- Closes the underside of a spraying drone's nose deck and carries its radio.
- Datum: x to the right of the aircraft's middle, y forward from its centre, z up from the deck's flat underside.
- Four posts with M3 threads hang from the deck, 60 mm long, at (±108, 246) and (±96, 354).
- Radio: a sealed box, 90 x 56 x 22 mm, 130 g, lying flat with its middle at (0, 296).
- A stub aerial with a barbed rubber foot for a 6 mm hole points down at (-118, 335).
- Leg sockets behind and a camera in front leave y 224 to 380.
- At the sides, M5 nuts and bolt ends stand 9 mm below the deck. The nearest are at (±170, 242), (±170, 282), (±163, 301) and (±147, 358).
- Sun, spray mist and rinsing from all sides. Water that gets in must run out again.
- 500 a year.

This is a light tray that sees sun and chemicals, so it is moulded in ASA, with 2.5 mm walls. It opens upward and needs no slides, which keeps the mould simple enough for 500 a year.

The floor's inside lies 60 mm below the deck, on the ends of the posts. Four M3 screws from below hold it there, and the rim meets the deck.

In plan it runs from y 232 to 378, clear of the leg sockets and the camera, and its front corners are cut off to clear the nuts under the deck. The walls lean 6° for release from the mould, and the corners are rounded by 6 mm.

The radio sticks to the flat floor. A 5 mm hole near the front drains the pan; the rim has no gasket, as the radio is sealed itself. The aerial plugs into its 6 mm hole. Each side wall has a shallow upright groove.

CAD program (CadQuery, mm):

```python
"""Front belly pan. Here z counts from the ground, and the deck's underside lies at 505."""

import math
import cadquery as cq

ARM_Z = 538  # axes of the side arms above the ground
PLATE_T, FRAME_GAP = 3, 60
DECK_LOW = ARM_Z - FRAME_GAP / 2 - PLATE_T
BELLY_POSTS = [(s * x, y) for x, y in ((108, 246), (96, 354)) for s in (-1, 1)]
BELLY_POST_H = 60
WALL = 2.5
BELLY_H, BELLY_DRAFT, BELLY_ROUND = BELLY_POST_H + WALL, 6, 6
FRONT_BELLY_PLAN = [(156, 232), (156, 324), (104, 378)]
FRONT_BELLY_FLUTE = (312, 6, 4)  # an upright groove in each side: place, radius, depth
BELLY_DRAIN = ((0, 356), 5)
STUB_AT, STUB_HOLE = (-118, 335), 6
CLEAR = {3: 3.4, 4: 4.5, 5: 5.5, 6: 6.6}


def sin(degrees):
    return math.sin(math.radians(degrees))


def cos(degrees):
    return math.cos(math.radians(degrees))


def tan(degrees):
    return math.tan(math.radians(degrees))


def outline(points, z, radius):
    """A closed outline with rounded corners at height z."""
    sketch = cq.Sketch().polygon([*points, points[0]]).vertices().fillet(radius)
    return sketch.moved(cq.Location((0, 0, z)))


def both_sides(half):
    """A symmetric outline from its +x half."""
    return [*half, *[(-x, y) for x, y in reversed(half)]]


def grown(points, by):
    """An anticlockwise outline with every side moved outward."""
    out = []
    for a, b, c in zip(points[-1:] + points[:-1], points, points[1:] + points[:1]):
        m, n = [cq.Vector(q[1] - p[1], p[0] - q[0]).normalized() for p, q in ((a, b), (b, c))]
        shift = (m + n) * (by / (1 + m.dot(n)))
        out.append((b[0] + shift.x, b[1] + shift.y))
    return out


def tapered(points, z0, z1, shrink, radius, bevel):
    """An outline at z0 that is smaller all round by shrink at z1, where its edge is bevelled."""
    levels = [(z0, 0), (z1 - math.copysign(bevel, z1 - z0), shrink), (z1, shrink + bevel)]
    sections = [outline(grown(points, -by), z, radius) for z, by in levels]
    return cq.Workplane("XY").placeSketch(*sections).loft(ruled=True)


def belly_body(wall=0):
    """The belly pan's outer body, or with wall the room inside it."""
    plan, rim = FRONT_BELLY_PLAN, DECK_LOW
    floor = DECK_LOW - BELLY_H + wall
    y, r, depth = FRONT_BELLY_FLUTE
    body = tapered(
        grown(both_sides(plan), -wall), rim, floor, (rim - floor) * tan(BELLY_DRAFT), BELLY_ROUND, bevel=3 - wall / 2
    )
    for s in (-1, 1):
        down_the_wall = cq.Vector(-s * sin(BELLY_DRAFT), 0, -cos(BELLY_DRAFT))
        start = cq.Vector(s * (plan[0][0] + r - depth), y, rim) - down_the_wall * r
        flute = (
            cq.Workplane(cq.Plane(origin=start, xDir=(0, 1, 0), normal=down_the_wall))
            .circle(r + wall)
            .extrude(BELLY_H + 2 * r)
        )
        body = body.cut(flute)
    return body


holes = [(STUB_AT, STUB_HOLE)]

belly = belly_body().cut(belly_body(WALL))
for at, d in [(post, CLEAR[3]) for post in BELLY_POSTS] + [BELLY_DRAIN] + holes:
    belly = belly.cut(
        cq.Workplane("XY", origin=(0, 0, DECK_LOW - BELLY_H)).center(*at).circle(d / 2).extrude(WALL)
    )

result = belly
```
